Each upper arm of our painting machine has two screwed plastic covers, one a side, and paint mist must not pass under them. Design the seal: 400 a year, two to an arm.

The casting's rims are flat and about 7 mm wide, and the two sides are mirror images. The cover's wall, 3 mm thick, stands over the rim, flush with its outer edge. From the elbow axis, x forward and z up, the outer edge is a chain of circles joined by tangents, (x, z, radius), negative for a hollow: (0, 0, 65), (18, −130, 130), (−60, −212, 20), (−18.5, −202, 24), (226, −190, −220). At (25, 52), (−56, 16), (−105, −128), (−62, −225), (−2, −196) and (24, −79) the rim widens to a 10 mm ear. There a 6 mm foot of the cover stands on the casting and holds the gap at 1 mm. The covers come off for service.

A gap fixed at 1 mm suits a soft strip that cannot be overpressed. Closed-cell sponge, 1.5 mm thick, is squeezed by a third and does not soak up paint. It is cut by laser, so 400 a year need no tool.

The strip follows the rim, 0.2 mm inside its outer edge so that it does not show, and ends 7 mm in from that edge. The cover's wall presses the outer 2.8 mm of it. Round each screw it widens to an 11 mm disc with a 6.3 mm hole. The cover's 6 mm foot passes through this hole and stands on metal.

One face is self-adhesive, so the seal stays in place when a cover comes off. The same piece serves both sides of the arm: on one side it sticks to the casting, on the other to the cover, whose wall gives the adhesive those 2.8 mm.

CAD program (CadQuery, mm):

```python
"""Arm gasket, drawn flat from the elbow axis: y here is the brief's z, and the thickness runs along z."""

import math
import cadquery as cq

GASKET = 1.5
ARM_LINE = [(0, 0, 65), (18, -130, 130), (-60, -212, 20), (-18.5, -202, 24), (226, -190, -220)]
ARM_SCREWS = [(25, 52), (-56, 16), (-105, -128), (-62, -225), (-2, -196), (24, -79)]
RIM_WIDTH = 7
EAR = 5
COVER_FOOT = 6


def outline(circles, inset=0.0):
    """The chain of arcs and tangents round the circles, moved inward by inset."""
    normals = []
    for (x0, y0, r0), (x1, y1, r1) in zip(circles, circles[1:] + circles[:1]):
        normals.append(math.atan2(y1 - y0, x1 - x0) - math.acos((r0 - r1) / math.hypot(x1 - x0, y1 - y0)))
    arcs = []
    for (x, y, r), a, b in zip(circles, normals[-1:] + normals, normals):
        sense = math.copysign(1, r)
        sweep = sense * ((sense * (b - a)) % math.tau)
        radius = r - inset
        arcs.append([(x + radius * math.cos(n), y + radius * math.sin(n)) for n in (a, a + sweep / 2, b)])
    chain = cq.Workplane("XY").moveTo(*arcs[-1][2])
    for start, middle, end in arcs:
        chain = chain.lineTo(*start).threePointArc(middle, end)
    return chain.close()


def round_holes(points, d):
    return cq.Workplane("XY").pushPoints(points).circle(d / 2).extrude(GASKET)


circles = ARM_LINE
screws = ARM_SCREWS

window = outline(circles, RIM_WIDTH).extrude(GASKET).cut(round_holes(screws, 2 * EAR + 1))

result = (
    outline(circles, 0.2)
    .extrude(GASKET)
    .cut(window)
    .cut(round_holes(screws, COVER_FOOT + 0.3))
)
```
